The hard root of a soft fingertip. Silicone is moulded round it, and it is screwed to an exchangeable socket. Heights run down from the socket's end face; −x is the gripping side.

- Socket: recess 6 × 10 mm, corners 2.5 mm, 2.2 mm deep. A central M3 screw ends 2.5 mm below the face.
- Dock plate: 1.52 mm thick, right under the parked socket, with an eye 17.8 mm along x. The tip goes in centred, shifts 2.5 mm outward and must then be held.
- Silicone: from 5 to 41 mm, 17 × 20 mm at its root and tapering. Its sloping pinch face starts at 23 mm and must stay soft throughout.
- Load: 20 N sideways at 32 mm, and 8 N pulling the silicone off; it must not twist either.
- Six per gripper, 300 a year.

The silicone needs something to grip as well as glue, and nearly every surface is round, so the core is turned from 6061 and left bare for the primer.

A stem of 8 mm runs down from the collar and swells to 9.4 mm near its end. This bulb holds the silicone against being pulled off. A flat along the stem, 3 mm from the centre, stops it twisting. The stem ends at 23 mm, where the pinch face begins. As that face slopes at 27°, the stem's end still lies behind its uppermost part, but under 5 mm of silicone, so the face stays soft throughout.

The load bends the stem most at the collar: 20 N × 27 mm / 42 mm³ = 13 MPa.

Above, a 17 mm collar, 3 mm high, passes the eye and lies 2.1 mm under the dock plate after the shift. The 12 mm neck leaves 2 mm of height for the 1.52 mm plate. A lug fits the socket's recess with 0.05 mm of play and keeps the tip from turning. It also goes in turned half round, so whoever fits the tip must see that the pinch face points to −x, away from the rib on the socket. The M3 thread starts in the lug, which gives the screw 4.5 mm.

CAD program (CadQuery, mm):

```python
"""Tip core. z = 0 is the socket's end face and z points up into the socket, so what lies below that face has negative z."""

import math
import cadquery as cq

KEY_PLAY = 0.05
COLLAR_D = 17
NECK_D = 12
NECK_HEIGHT = 2
LUG_SIZE, LUG_HEIGHT = (6, 10), 2
CORE_D, CORE_LENGTH, CORE_BULB, CORE_FLAT = 8, 22, 9.4, -3
PITCH = {2: 0.4, 3: 0.5}


def lug(play):
    return (
        cq.Workplane("XY")
        .rect(LUG_SIZE[0] - play, LUG_SIZE[1] - play)
        .extrude(LUG_HEIGHT)
        .edges("|Z")
        .fillet(2.5)
    )


TIP_THREAD_D, TIP_DRILL_DEPTH, TIP_THREAD_DEPTH = 3, 8, 6.2

CORE_COLLAR_END = -NECK_HEIGHT - 3
CORE_END = CORE_COLLAR_END - CORE_LENGTH + 4
CORE_STEM = [
    (CORE_D / 2, CORE_COLLAR_END),
    (CORE_D / 2, CORE_END + 7),
    (CORE_BULB / 2, CORE_END + 5.5),
    (CORE_BULB / 2, CORE_END + 3.5),
    (CORE_D / 2 - 1.5, CORE_END),
    (0, CORE_END),
]


def turn(profile):
    """Revolves a profile of (radius, z) about Z."""
    return cq.Workplane("XZ").polyline(profile).close().revolve(360, (0, 0), (0, 1))


def core_stem():
    """Its bulb keeps the rubber on, and its flat keeps it from turning."""
    waste = (
        cq.Workplane("XY", origin=(CORE_FLAT, 0, CORE_END))
        .box(CORE_BULB, 2 * CORE_BULB, CORE_COLLAR_END - CORE_END, centered=(False, True, False))
        .translate((-CORE_BULB, 0, 0))
    )
    return turn([(0, CORE_COLLAR_END), *CORE_STEM]).cut(waste)


def tip_thread():
    top = LUG_HEIGHT
    r = TIP_THREAD_D / 2
    core = (TIP_THREAD_D - PITCH[TIP_THREAD_D]) / 2
    point = core * math.tan(math.radians(20))
    return turn([
        (0, top + 0.5),
        (r, top + 0.5),
        (r, top - TIP_THREAD_DEPTH),
        (core, top - TIP_THREAD_DEPTH),
        (core, top - TIP_DRILL_DEPTH),
        (0, top - TIP_DRILL_DEPTH - point),
    ])


def make_tip_core():
    return (
        cq.Workplane("XY", origin=(0, 0, CORE_COLLAR_END))
        .circle(COLLAR_D / 2)
        .extrude(-NECK_HEIGHT - CORE_COLLAR_END)
        .faces(">Z")
        .workplane()
        .circle(NECK_D / 2)
        .extrude(NECK_HEIGHT)
        .union(lug(KEY_PLAY))
        .union(core_stem())
        .cut(tip_thread())
    )


result = make_tip_core()
```
